The control gear of a charger, up to 20 kg, is built on this plate at the bench and then carried in through a 656 mm wide doorway; 500 are needed a year for a dry room. From the middle of the lower mounting bolts (x across, then height, mm), M6 bolts at (±300, 0) and (±300, 582) meet rails 40 mm high, device rails need M5 screws at x = 0 and ±250 on heights 126 and 300, and cable ducts need them at x = ±250 on heights 28, 222 and 378 and at (±300, 38) and (±300, 368). Circuit boards centred at height 485 need M3 fixings: one at x = 0 with holes at (±70, ±65) and (0, ±55) from its centre, and four at x = ±143 and ±255 with holes at (±45, ±65).

Width comes first: 644 mm leaves 6 mm on each side in the doorway and still reaches past the bolts and upright ducts at ±300 mm. The height of 622 mm covers both rails.

The plate is 3 mm galvanised sheet, punched on a turret press. Sixteen M5 threads are drawn as collars at the back, which gives 5 mm of thread and leaves the front flat for rails and ducts. The lowest collars clear the mounting rail by 4 mm.

The boards need a gap under their solder joints. Their 22 holes are 4.2 mm, for M3 standoffs clinched in from behind, so a board goes on with a screwdriver alone. Everything else is fitted from the front, and four bolts then fix the finished plate. The zinc is left bare.

The part in OpenSCAD (millimetres):

```openscad
// Control plate, seen from the front: x across, y up from the ground under the charger, z = 0 on the front face.
// The middle of the lower mounting bolts lies at x = 0, y = 1170.

$fn = 96;

STOUT = 3;
CROSS_H = 40;
HIGH_BOLT_X = 300;
HIGH_RAILS_Z = [1170, 1752];
PLATE = STOUT;
PLATE_CUT = 5;
PANEL_W = 644;
DIN_Z = [1296, 1470];
DIN_SCREWS = [-250, 0, 250];
DUCT_Z = [1198, 1392, 1548];
DUCT_L = 560;
RISER_X = 300;
BOARD_Z = 1655;
BOARD_EDGE = 5;
GUN_BOARD = [100, 140];
MONITOR_BOARD = [150, 140];
PROP_IN = 15;
GUN_BOARD_X = [-255, -143, 143, 255];
CLEAR_M6 = 6.6;
eps = 0.01;

function corners(w, h, x = 0, y = 0) =
    [[x - w / 2, y - h / 2], [x + w / 2, y - h / 2], [x + w / 2, y + h / 2], [x - w / 2, y + h / 2]];

// Boards wider than 120 also have a post in the middle of their lower and upper edge.
function board_holes(size, x = 0, y = 0) = concat(
    corners(size[0] - 2 * BOARD_EDGE, size[1] - 2 * BOARD_EDGE, x, y),
    [for (edge = [-1, 1]) if (size[0] > 120) [x, y + edge * (size[1] / 2 - PROP_IN)]]);

HIGH_PANEL_Z = [HIGH_RAILS_Z[0] - CROSS_H / 2, HIGH_RAILS_Z[1] + CROSS_H / 2];
CONTROL_BOLTS = [for (s = [-1, 1], z = HIGH_RAILS_Z) [s * HIGH_BOLT_X, z]];
RAIL_SCREWS = [for (x = DIN_SCREWS, z = DIN_Z) [x, z]];
RISER_Z = (DUCT_Z[0] + DUCT_Z[2]) / 2;
RISER_L = DUCT_Z[2] - DUCT_Z[0] + 40;
DUCT_SCREWS = concat(
    [for (s = [-1, 1], z = DUCT_Z) [s * (DUCT_L / 2 - 30), z]],
    corners(2 * RISER_X, RISER_L - 60, 0, RISER_Z));
BOARD_POSTS = concat(
    board_holes(MONITOR_BOARD, 0, BOARD_Z),
    [for (x = GUN_BOARD_X) each board_holes(GUN_BOARD, x, BOARD_Z)]);

// Round holes through the plate and its collars.
module drill(spots, d) {
    for (spot = spots)
        translate([spot[0], spot[1], -2 * PLATE - eps])
            cylinder(d = d, h = 2 * PLATE + 2 * eps);
}

// Collars of plunged and tapped holes in a sheet of thickness t; they stand at the back.
module collars(spots, d, t) {
    height = min(d - t, t);
    for (spot = spots)
        translate([spot[0], spot[1], -t - height])
            cylinder(d = d + t, h = height + t / 2);
}

module clipped(w, h, cut) {
    hull() {
        square([w - 2 * cut, h], center = true);
        square([w, h - 2 * cut], center = true);
    }
}

// The collars of its M5 threads stand at the back.
module mounting_plate(width, z0, z1, threads) {
    difference() {
        union() {
            translate([0, (z0 + z1) / 2, -PLATE])
                linear_extrude(PLATE)
                    clipped(width, z1 - z0, PLATE_CUT);
            collars(threads, 5, PLATE);
        }
        drill(threads, 5);
    }
}

difference() {
    mounting_plate(PANEL_W, HIGH_PANEL_Z[0], HIGH_PANEL_Z[1], concat(RAIL_SCREWS, DUCT_SCREWS));
    drill(CONTROL_BOLTS, CLEAR_M6);
    drill(BOARD_POSTS, 4.2);  // clinch standoffs M3
}
```
